- Closes the top or the bottom of a wedge-shaped combat robot, and comes off for repairs. Two a year, alike.
- The frame below it is 304.8 mm wide. It is level from 44.45 mm behind the axle to 50.8 mm ahead, then slopes down at 11.25°.
- A fixed nose plate, 1.52 mm thick, starts 101.9 mm down the slope. The faces should run level there.
- M5 threads, by distance from the centreline: 38.1 and 114.3 mm each side at 31.75 mm behind the axle; 139.7 mm each side at 6.35 mm behind; 139.7 mm each side at 15 and 82.5 mm down the slope; 38.1 and 114.3 mm each side at 92 mm down.
- The frame is hand-welded, so threads may be 0.5 mm out.
- An opponent of 54 N may stand on it, over a clear span of about 155 mm.
- The robot is close to its weight limit.

Weight settles the material. In 5052-H32 aluminium this sheet weighs about 0.24 kg, against 0.71 kg in steel. The alloy also bends well.

At 1.52 mm it matches the nose plate, so the wedge has no step. If a strip only 100 mm wide carries the 54 N, it sees about 54 MPa.

The blank is laser-cut with all fourteen holes and bent once by 11.25°, with a 3.2 mm inside radius. The level part is 95.25 mm long and ends flush with the frame's rear. The slope is 101 mm long, which leaves 0.9 mm to the nose plate.

Holes of 6.4 mm give an M5 screw 0.7 mm each way, more than the frame's 0.5 mm scatter. The outline is symmetrical from left to right, so the same piece serves top and bottom.

The model, in FreeCAD:

```python
"""Cover. The origin is on the underside at the bend."""

import math

import FreeCAD as App
import Part
from FreeCAD import Vector

WIDTH = 304.8
REAR = 44.45  # rear face behind the axle
BEND = 50.8  # start of the wedge, ahead of the axle
SLOPE = 11.25  # of each wedge face
SHEET = 1.52
TUBE = 25.4
RAIL_X = (WIDTH - TUBE) / 2
REAR_Y = TUBE / 2 - REAR
SIN, COS = (f(math.radians(SLOPE)) for f in (math.sin, math.cos))
COVER_SLOPE_LENGTH = 101
COVER_RADIUS = 3.2
COVER_HOLE = 6.4  # takes up the scatter of the welded frame
SCREW_PITCH = 76.2
ROW_XS = [SCREW_PITCH * (k - 1.5) for k in range(4)]
SIDE_SCREW_Y = -6.35
SLOPE_SCREWS = (15, 82.5)  # along the slope
FRONT_ROW = 92  # along the slope
LEVEL_HOLES = [(x, REAR_Y) for x in ROW_XS] + [(x, SIDE_SCREW_Y) for x in (-RAIL_X, RAIL_X)]
SLOPE_HOLES = [(x, s) for x in (-RAIL_X, RAIL_X) for s in SLOPE_SCREWS] + [(x, FRONT_ROW) for x in ROW_XS]


def bend_points(radius):
    """Start, middle and end of an arc about the axis of the bend."""
    centre_y = -COVER_RADIUS * math.tan(math.radians(SLOPE / 2))
    angles = [math.radians(a) for a in (0, SLOPE / 2, SLOPE)]
    return [Vector(-WIDTH / 2, centre_y + radius * math.sin(a), -COVER_RADIUS + radius * math.cos(a)) for a in angles]


end_y, end_z = COVER_SLOPE_LENGTH * COS, -COVER_SLOPE_LENGTH * SIN
inner = bend_points(COVER_RADIUS)
outer = bend_points(COVER_RADIUS + SHEET)
rear = Part.makePolygon([
    outer[0],
    Vector(-WIDTH / 2, -REAR - BEND, SHEET),
    Vector(-WIDTH / 2, -REAR - BEND, 0),
    inner[0],
])
front = Part.makePolygon([
    inner[2],
    Vector(-WIDTH / 2, end_y, end_z),
    Vector(-WIDTH / 2, end_y + SHEET * SIN, end_z + SHEET * COS),
    outer[2],
])
side = Part.Wire(rear.Edges + [Part.Arc(*inner).toShape()] + front.Edges + [Part.Arc(*reversed(outer)).toShape()])
cover = Part.Face(side).extrude(Vector(WIDTH, 0, 0))

holes = [Part.makeCylinder(COVER_HOLE / 2, 4 * SHEET, Vector(x, y - BEND, -2 * SHEET)) for x, y in LEVEL_HOLES]
for x, s in SLOPE_HOLES:
    hole = Part.makeCylinder(COVER_HOLE / 2, 4 * SHEET, Vector(x, s, -2 * SHEET))
    hole.rotate(Vector(0, 0, 0), Vector(1, 0, 0), -SLOPE)
    holes.append(hole)
cover = cover.cut(holes)

result = cover
Part.show(result)
```
